Glue drips and fingers must be kept off the vertical guide of a dispensing robot by a fixed cover, while the carriage behind it reaches forward round both its sides. From the centre of the cover's seating plane (x down, y right, z forward), two end caps 9 mm thick offer M3 threads at x ±126.5, y ±21.5, and their outer faces are at x ±131; the carriage's plate passes at z −1, its arms begin at y ±39.8, and a tool plate passes in front at z 9. It should take a 50 N push of the hand at its middle without touching the carriage, is wiped with alcohol, and is needed 300 times a year.

The cover spans 253 mm between its screws with only 1 mm behind it, so it needs depth without bulk. An extruded section in 6063-T6 gives that: a 2 mm wall, shaped to stand 5 mm high.

Two pads, 8 mm wide, run the full length at y ±21.5. They seat on the end caps under the screws and stiffen the wall between them. The second moment is about 370 mm⁴, so 50 N at the middle bends it about 0.7 mm.

At 76 mm wide it leaves 1.8 mm to each of the carriage's arms. The edges are bevelled down to 1.6 mm. The front face is 4 mm behind the tool plate, which leaves room for button heads.

It is sawn to 262 mm, flush with the caps, and has four 3.4 mm holes. Tumbling breaks the sawn edges before it is anodised.

The part in CadQuery (millimetres):

```python
"""Z cover."""

import cadquery as cq

CLEARANCE = {3: 3.4, 4: 4.5, 5: 5.5, 6: 6.6, 8: 9}  # ISO 273 medium
DIE_R = 0.5
COVER_W, COVER_T, COVER_FLAT, COVER_WALL, COVER_PAD, COVER_SCREW_Y = 76, 5, 56, 2, 8, 21.5
Z_LENGTH = 244
Z_CAP_T = 9


def mirrored(half):
    """A whole outline from its right half."""
    return [*half, *[(-a, b) for a, b in reversed(half)]]


def cover_section():
    """A flat face with bevelled edges, standing on two pads under its screws."""
    half, inside, pad = COVER_W / 2, COVER_T - COVER_WALL, (COVER_SCREW_Y - COVER_PAD / 2, COVER_SCREW_Y + COVER_PAD / 2)
    return mirrored([(pad[0], inside), (pad[0], 0), (pad[1], 0), (pad[1], inside), (COVER_FLAT / 2, inside), (half - 2, 0), (half, 0), (half, 1.6), (COVER_FLAT / 2, COVER_T)])


Z_COVER_L = Z_LENGTH + 2 * Z_CAP_T
Z_COVER_SCREW_X = (Z_LENGTH + Z_CAP_T) / 2
length = Z_COVER_L
screw_x = Z_COVER_SCREW_X

cover = (
    cq.Workplane("YZ")
    .polyline(cover_section())
    .close()
    .extrude(length / 2, both=True)
    .edges("|X")
    .fillet(DIE_R)
    .copyWorkplane(cq.Workplane("XY", origin=(0, 0, COVER_T)))
    .rect(2 * screw_x, 2 * COVER_SCREW_Y, forConstruction=True)
    .vertices()
    .hole(CLEARANCE[3])
)

result = cover
```
